- Carries one rotor motor of a folding drone; folds half a turn, down and forward.
- Datum: hinge centre; x toward the rotor, y aft, z up.
- Motor at x 96: foot 18.6 mm across on a seat at z 5.5, three M1.6 holes on a 12 mm circle. Peak thrust 1.5 N upward, torque 18 N mm.
- Hinge pin: steel, 3.00 mm, level, 59° from x toward -y. The hull's face lies 7 mm behind the centre along it; the pin's 5 mm head bears 12.2 mm from that face.
- Round the pin, inside the arm: a detent cam, 7.2 mm outside and 5 mm bore, with three lugs 2 mm wide reaching 4.5 mm out, and a 7 mm spring, 6.5 mm long.
- The hull stops the open arm's top at z 6.
- Three 1 mm motor leads and a lamp ribbon run from motor to hull past the hinge.
- A strip closes the underside at z -4.5, with 1.4 mm screws at x 29 and 72. A lamp, 19 x 3.3 mm, shines aft at x 50.5.
- 50,000 a year.

Thrust turns the arm about its pin with 1.5 x 96 x sin 59° = 123 N mm. The flat top at z 6 takes this against the hull, so the detent doesn't have to.

I mould it in PA6 with 30 % glass, for stiffness in thin walls. The arm is a channel 10 mm wide with 1.1 mm walls, open below: one core forms it, and the leads are laid in rather than threaded. It flows into a 21.4 mm cup that centres the motor's foot.

The knuckle is 14 mm across and 11.9 mm long. Its middle is a 4.7 mm sleeve, over which cam and spring slide; slots hold the cam's lugs. The bore is moulded at 2.7 and reamed to 3.03 over the full length, so the rotor end rocks by only about 0.24 mm each way. Outside the spring a ring room, 9.1 to 12.2 mm across, lets the leads wind as the arm folds. A side core at each end forms the knuckle. If the channel's core stopped beside the knuckle, 7.1 mm from the pin's axis, it would leave a lump over 4 mm thick next to the pin head's recess, about four times the walls round it, which would sink or hold voids. So past the knuckle's end the core runs on to 3.9 mm from the axis, and the recess is a rectangle, 5.5 mm wide and 8.3 mm high; between them they leave walls of 1.1 to 1.4 mm. The strip ends 5.7 mm from the axis, so I ask its designer to lengthen it past the knuckle's end by 2.7 mm, to 3 mm from the axis, where it closes the new opening.

The part in CadQuery (millimetres):

```python
"""Rear arm right."""

import math
import cadquery as cq

WALL, DRAFT, LONG_DRAFT = 1.2, 1.0, 0.6
SMALL_SCREW = (1.1, 1.7, 3.1, 3.2)
PIN_HEAD = (5, 0.8)
HEAD_ROOM = PIN_HEAD[0] / 2 + 0.25  # half the width of the head's recess
ARM_BORE = 3.03
CORED_BORE, BORE_MOUTH = 2.7, 3.5  # as moulded; countersink
KNUCKLE_D = 14
KNUCKLE_H = 12.2
KNUCKLE_GAP = 0.3
SLEEVE_D, RING_ROOM = 4.7, (9.1, 12.2)  # the sleeve bears on the pin over the whole knuckle; the leads lie in the ring room
CAM_D = 7.2
CAM_H = 2.8
CAM_GAP = 0.1
CAM_LUG = (4.5, 2, 5.4)
TOOTH_H = 0.9
TOOTH_FLANK = 24
REAR_TEETH = 3
OVERRUN = 6  # a valley begins this far past each stop, so the cam rides on the flank and presses the arm home
CAM_LIFT = TOOTH_H * OVERRUN / TOOTH_FLANK
FOLD_SPRING = dict(wire=0.9, outer=7, active_coils=3, free_length=9.4, fitted_length=6.5)  # 24 N: with silicone grease on cam and pin, 75 N mm to leave a stop
CAM_TOP = CAM_GAP + CAM_H
SPRING_H = CAM_TOP + CAM_LIFT
SPRING_TOP = SPRING_H + FOLD_SPRING["fitted_length"]
REAR_SWEEP = 31.5
REAR_LENGTH = 96
REAR_AXIS, REAR_FACE = -27.5, -7  # the pin's bearing in the drone's plan, where the arm's is REAR_SWEEP; and the hull's face along the pin
REAR_LEVELS = dict(split=-4.5, top=6, seat=5.5, pod=21.4)
ARM_HALF = 5
ARM_WALL = 1.1
ARM_BEVEL = 1.5
ROOT_X = 22
CUP_DEPTH, NECK_R = 0.7, 6
ARM_SCREWS, ARM_SEAT = (29, 72), 1.4
LAMP_X, LAMP = 50.5, (19, 3.3)
BASE_D = 18.6
MOTOR_HOLES = [(6 * math.cos(math.radians(a)), 6 * math.sin(math.radians(a))) for a in (0, 120, 240)]  # three M1.6 on a 12 circle


def lean(height, draft=DRAFT):
    return abs(height) * math.tan(math.radians(draft))


def polar(r, angle):
    return r * math.cos(math.radians(angle)), r * math.sin(math.radians(angle))


def turn_z(angle):
    return cq.Location((0, 0, 0), (0, 0, 1), angle)


def drafted(x0, x1, y0, y1, z0, z1, draft=DRAFT):
    """A rectangle drawn from z0 to z1, narrowing as it goes; a negative draft widens it."""
    w, h, inset = x1 - x0, y1 - y0, lean(z1 - z0, draft)
    return (
        cq.Workplane("XY", origin=((x0 + x1) / 2, (y0 + y1) / 2, z0))
        .rect(w, h)
        .workplane(offset=z1 - z0)
        .rect(w - 2 * inset, h - 2 * inset)
        .loft(ruled=True)
        .val()
    )


def peg(d, z0, z1, draft=DRAFT, at=(0, 0)):
    """A round boss or core pin, d across at z0, narrowing toward z1."""
    height = abs(z1 - z0)
    base, way = cq.Vector(*at, z0), cq.Vector(0, 0, math.copysign(1, z1 - z0))
    if not draft:
        return cq.Solid.makeCylinder(d / 2, height, base, way)
    return cq.Solid.makeCone(d / 2, d / 2 - lean(height, draft), height, base, way)


def pin_bore(d, mouth, end):
    """A hinge pin's bore, countersunk where the pin enters."""
    sunk = mouth + math.copysign((BORE_MOUTH - d) / 2, end - mouth)
    profile = [(0, mouth), (BORE_MOUTH / 2, mouth), (d / 2, sunk), (d / 2, end), (0, end)]
    return cq.Workplane("XZ").polyline(profile).close().revolve(360, (0, 0, 0), (0, 1, 0)).val()


ALONG_Y = cq.Location(cq.Plane.named("XZ"))  # a sketch's x, y are x, z; it is drawn toward -y
ALONG_X = cq.Location(cq.Plane.named("YZ"))  # a sketch's x, y are y, z; it is drawn toward +x
REAR_PIN = turn_z(REAR_AXIS - REAR_SWEEP) * cq.Location((REAR_FACE, 0, 0)) * ALONG_X  # the hinge's frame in the rear arm


def beam(rows, split, wall=0):
    """An arm's channel through rows (x, top, bevel); with a wall, the room inside it."""
    sections = []
    for x, top, bevel in rows:
        half, top = ARM_HALF - wall, top - wall
        side = [(half, split), (half - lean(top - bevel - split), top - bevel), (half - bevel - 0.15, top)]
        points = [(x, y, z) for y, z in side] + [(x, -y, z) for y, z in reversed(side)]
        sections.append(cq.Wire.makePolygon([cq.Vector(*p) for p in points], close=True))
    return cq.Solid.makeLoft(sections, True)


def neck(levels, length, *steps):
    """The blend from an arm's sides into its motor cup, through steps (z, inset)."""
    half, r = ARM_HALF - 0.06, levels["pod"] / 2 - 0.06
    angle = math.degrees(math.asin((half + NECK_R) / (r + NECK_R)))
    x, y = length - polar(r + NECK_R, angle)[0], half + NECK_R  # centre of the blend
    plans = []
    for z, inset in steps:
        side = half - inset
        mid_x, mid_y = polar(NECK_R + inset, -(90 + angle) / 2)
        end_x, end_y = polar(NECK_R + inset, -angle)
        plans.append(
            cq.Workplane("XY", origin=(0, 0, z))
            .moveTo(x - 3, -side)
            .lineTo(x, -side)
            .threePointArc((x + mid_x, -y - mid_y), (x + end_x, -y - end_y))
            .lineTo(x + end_x, y + end_y)
            .threePointArc((x + mid_x, y + mid_y), (x, side))
            .lineTo(x - 3, side)
            .close()
            .val()
        )
    return cq.Solid.makeLoft(plans, True)


def arm_room(levels, length, wall=ARM_WALL):
    """Channel and pod, as they are cored from below."""
    split, top, under = levels["split"], levels["top"], levels["seat"] - WALL
    rows = [(4.9, top, 1), (length - 15.5, top, 1), (length - 11, under + wall, 1), (length - 7, under + wall, 1)]
    return cq.Workplane(obj=beam(rows, split, wall)).union(peg(levels["pod"] - 2 * wall, split, under, at=(length, 0)))


def knuckle_bores(lugs):
    """Ring room for the leads, pocket for cam and spring round the sleeve, slots for the cam's lugs, and the pin's cored bore.."""
    reach, width, high = CAM_LUG
    ring = peg(RING_ROOM[1], 0, KNUCKLE_H - WALL, LONG_DRAFT).cut(peg(RING_ROOM[0], 0, KNUCKLE_H, -LONG_DRAFT))
    half = (width + 0.06) / 2
    slot = drafted(0, reach + 0.4, -half, half, high + TOOTH_H + 0.3, 0, -LONG_DRAFT)
    pocket = peg(CAM_D + 0.1, SPRING_TOP, 0, -LONG_DRAFT)
    pocket = pocket.fuse(*(slot.moved(turn_z(360 / lugs * k)) for k in range(lugs)))
    pocket = pocket.cut(peg(SLEEVE_D, 0, KNUCKLE_H, -LONG_DRAFT))
    return [ring, pocket, peg(CORED_BORE, 0, KNUCKLE_H, LONG_DRAFT)]


def rear_channel(wall=ARM_WALL):
    """The core stops beside the knuckle, but past its end runs on to the wall of the pin head's recess, so that no lump is left."""
    side, end, head = KNUCKLE_D / 2 + 0.1, KNUCKLE_H + 0.1, HEAD_ROOM + wall
    z0, z1 = 1 - REAR_LEVELS["split"], -REAR_LEVELS["top"]
    room = arm_room(REAR_LEVELS, REAR_LENGTH, wall)
    for x1, y1 in ((side, end), (head, 40)):
        room = room.cut(drafted(-20, x1, -20, y1, z0, z1, -LONG_DRAFT).moved(REAR_PIN * ALONG_Y))
    return room


def arm_shell(levels, length, room, lamp_side):
    """What the four arms share: channel, motor cup, bosses and the notch for the lamp."""
    split, top, seat = levels["split"], levels["top"], levels["seat"]
    rows = [(0, top, 0.6), (ROOT_X - 5, top, 0.6), (ROOT_X + 2, top, ARM_BEVEL), (length - 7, top, ARM_BEVEL)]
    bevel = seat + CUP_DEPTH - 0.25 - ARM_BEVEL
    motor_openings = (
        cq.Workplane("XY", origin=(length, 0, seat))
        .pushPoints(MOTOR_HOLES)
        .circle(0.9)
        .moveTo(0, 0)
        .circle(2.8)
        .moveTo(-6.6, 0)
        .slot2D(4, 2.4, 90)
        .extrude(-WALL)
    )
    arm = (
        cq.Workplane(obj=beam(rows, split))
        .union(peg(levels["pod"], split, seat + CUP_DEPTH, at=(length, 0)))
        .union(neck(levels, length, (split, 0), (bevel, lean(bevel - split)), (bevel + ARM_BEVEL, ARM_BEVEL + 0.2)))
        .cut(room)
        .cut(peg(BASE_D + 0.2, seat, seat + 5, 0, (length, 0)))
        .cut(motor_openings)
    )
    for x in ARM_SCREWS:
        arm = arm.union(peg(SMALL_SCREW[3] - 0.2, split + ARM_SEAT, top - 0.5, -DRAFT, (x, 0)))
        arm = arm.cut(peg(SMALL_SCREW[0] + 0.04, split + ARM_SEAT, top - ARM_WALL, LONG_DRAFT, (x, 0)))
    w, h = LAMP[0] / 2, LAMP[1]
    lamp = (
        cq.Workplane("XZ", origin=(LAMP_X, lamp_side * ARM_HALF, split))
        .polyline([(-w, 0), (w, 0), (w - 0.3, h), (-w + 0.3, h)])
        .close()
        .extrude(1.6, both=True)
        .edges("|Y")
        .edges(">Z")
        .fillet(1.5)
    )
    return arm.cut(lamp)


def rear_wire_way():
    return drafted(4.9, 8.6, 6.5, 10.6, 7.5, -2.6).moved(REAR_PIN * ALONG_Y)


def rear_arm_moulding():
    arm = arm_shell(REAR_LEVELS, REAR_LENGTH, rear_channel(), 1)
    arm = arm.union(peg(KNUCKLE_D, KNUCKLE_GAP, KNUCKLE_H, 0).moved(REAR_PIN))
    for bore in knuckle_bores(REAR_TEETH):
        arm = arm.cut(bore.moved(REAR_PIN))
    low, high = REAR_LEVELS["split"] + ARM_WALL, REAR_LEVELS["top"] - ARM_WALL
    recess = drafted(-HEAD_ROOM, HEAD_ROOM, low, high, KNUCKLE_H, KNUCKLE_H + 8, -DRAFT)  # square, for even walls
    return arm.cut(recess.moved(REAR_PIN)).cut(rear_wire_way())


result = rear_arm_moulding().cut(pin_bore(ARM_BORE, KNUCKLE_H, 0).moved(REAR_PIN))
```
